Needed 160,000 times a year, this pin crosses a 26 mm tube and the 22 mm tube inside it, through 6.5 mm holes that a coat may narrow to 6.3 mm, and stops them sliding under 1.1 kN in a wet bathroom. A plastic spring clip is moulded round one end of it and must hold it for good: measured from the tubes' axis, the clip's plastic runs from 13 mm, where it rests on the tube, to 19.5 mm. The clip's arms first touch the tube 18 mm before it is home, and by then the pin should already have found its hole.

Stainless steel 304 stands the wet and needs no plating that would wear off in the holes. A 6 mm diameter passes the coated holes with 0.3 mm to spare. It works in double shear at 1,100 / (2 × 28.3) = 19 MPa, so size is set by the holes and by handling, not by strength.

The tip reaches 17 mm past the axis, 4 mm beyond the far side of the tube. When the clip's arms first touch, the tip is already 12 mm inside, so the pin steers the clip. A 2.5 mm nose radius helps it find the hole.

A 9 mm head, 2 mm thick, anchors it in the plastic. Its underside is 15 mm from the axis, which leaves 2 mm of plastic to pull against. The head takes only 4.5 mm of wire, so it can be cold headed in one blow. Its edges are rounded 0.4 mm.

The model, in CadQuery:

```python
"""Clip pin."""

import cadquery as cq

PIN_D, PIN_TIP, PIN_NOSE_R = 6, 17, 2.5
HEAD_D, HEAD_T, HEAD_AT, HEAD_R = 9, 2, 15, 0.4  # moulded into the boss


def pin_section():
    """Half the pin's section: x is the radius."""
    return (
        cq.Workplane("XZ")
        .moveTo(0, -HEAD_AT - HEAD_T)
        .lineTo(HEAD_D / 2 - HEAD_R, -HEAD_AT - HEAD_T)
        .tangentArcPoint((HEAD_R, HEAD_R))
        .lineTo(HEAD_D / 2, -HEAD_AT - HEAD_R)
        .tangentArcPoint((-HEAD_R, HEAD_R))
        .lineTo(PIN_D / 2 + HEAD_R, -HEAD_AT)
        .tangentArcPoint((-HEAD_R, HEAD_R))
        .lineTo(PIN_D / 2, PIN_TIP - PIN_NOSE_R)
        .tangentArcPoint((-PIN_NOSE_R, PIN_NOSE_R))
        .lineTo(0, PIN_TIP)
        .close()
    )


pin = pin_section().revolve(360, (0, 0, 0), (0, 1, 0))

result = pin
```
